We need the housing between two iron bearing plates of a submerged 1.1 kW motor. It holds the stator, keeps water out and sheds heat to the pond.

Heights count from the lower plate's joint face; the upper one lies at 222 mm. The lower plate enters with a 120.9 mm spigot, 11 mm long, the upper one with 116.9 mm, 18 mm long. Both carry 3 mm O-rings and have to centre the bearings to the stator, whose air gap is only 0.4 mm.

The stator core is 120 mm h7 and sits from 54 to 164 mm. It must not turn under 7 N m or slip down, even at 130 °C in a dry run. Four M8 tie rods pass outside at 75 mm radius. Fresh or brackish water; two aluminium anodes on the unit's frame, joined to the tube metal to metal, are changed every year, in brackish water every half year. 40 a year.

With a 0.4 mm air gap, both registers and the stator's seat must share one axis. So the tube is turned from thick stainless 304, with all three bored in one chucking. Bare stainless also needs no paint that would hold back heat. In brackish water 304 alone would pit, above all in the O-ring joints, so there it depends on the anodes.

The stator is held by a shrink fit alone. The seat is 119.85 mm H7, 0.08 to 0.15 mm tight on the core. Stainless grows more than the core, by about 0.07 mm at 130 °C, and the 0.01 mm left still holds hundreds of newton metres against 7.

The lower register is 121 mm, so the core passes it. The upper bore is 117 mm and leaves a shoulder at 164 mm, against which the core is pushed when the tube is hot. Each mouth has a 20 degree lead-in that spares the O-ring.

The outside is 132 mm: 5.5 mm of wall round the lower O-ring, and 5 mm of room to the tie rods.

CAD program (FreeCAD, mm):

```python
"""Motor tube."""

from math import radians, tan

import FreeCAD as App
import Part
from FreeCAD import Vector

EDGE = 0.5  # broken edge of turned pieces
LEAD_IN = 1  # chamfer of bores and spigots
RING_LEAD_ANGLE = 20  # lead-in of a bore that an O-ring enters
BODY_D = 132
MID_REGISTER = 117
BIG_REGISTER = 121
OIL_H = 72
LOWER_FLANGE = 12
TUBE_L = 222
LOWER_Z = OIL_H
TUBE_Z = LOWER_Z + LOWER_FLANGE
STATOR_D = 120
STACK_L = 110
STACK_Z = 138
STATOR_GRIP = 0.15


def section(points):
    """A half section through the axis, from (radius, z) corners."""
    corners = [Vector(x, 0, z) for x, z in points]
    return Part.Face(Part.makePolygon(corners + corners[:1]))


def register(d, at, bottom):
    """Corners of a bore that an O-ring enters, from its mouth to its bottom."""
    way = 1 if bottom > at else -1
    return [(d / 2 + LEAD_IN, at), (d / 2, at + way * LEAD_IN / tan(radians(RING_LEAD_ANGLE))), (d / 2, bottom)]


def tube_inside():
    """Corners of the motor tube's bore from its foot: register, stator seat with its shoulder, upper register."""
    seat, low = (STATOR_D - STATOR_GRIP) / 2, STACK_Z - TUBE_Z
    return [*register(BIG_REGISTER, 0, low - 2), (seat, low), (seat, low + STACK_L), *register(MID_REGISTER, TUBE_L, low + STACK_L)[::-1]]


r = BODY_D / 2
profile = section([*tube_inside(), (r - EDGE, TUBE_L), (r, TUBE_L - EDGE), (r, EDGE), (r - EDGE, 0)])
tube = profile.revolve(Vector(0, 0, 0), Vector(0, 0, 1), 360)

result = tube
Part.show(result)
```
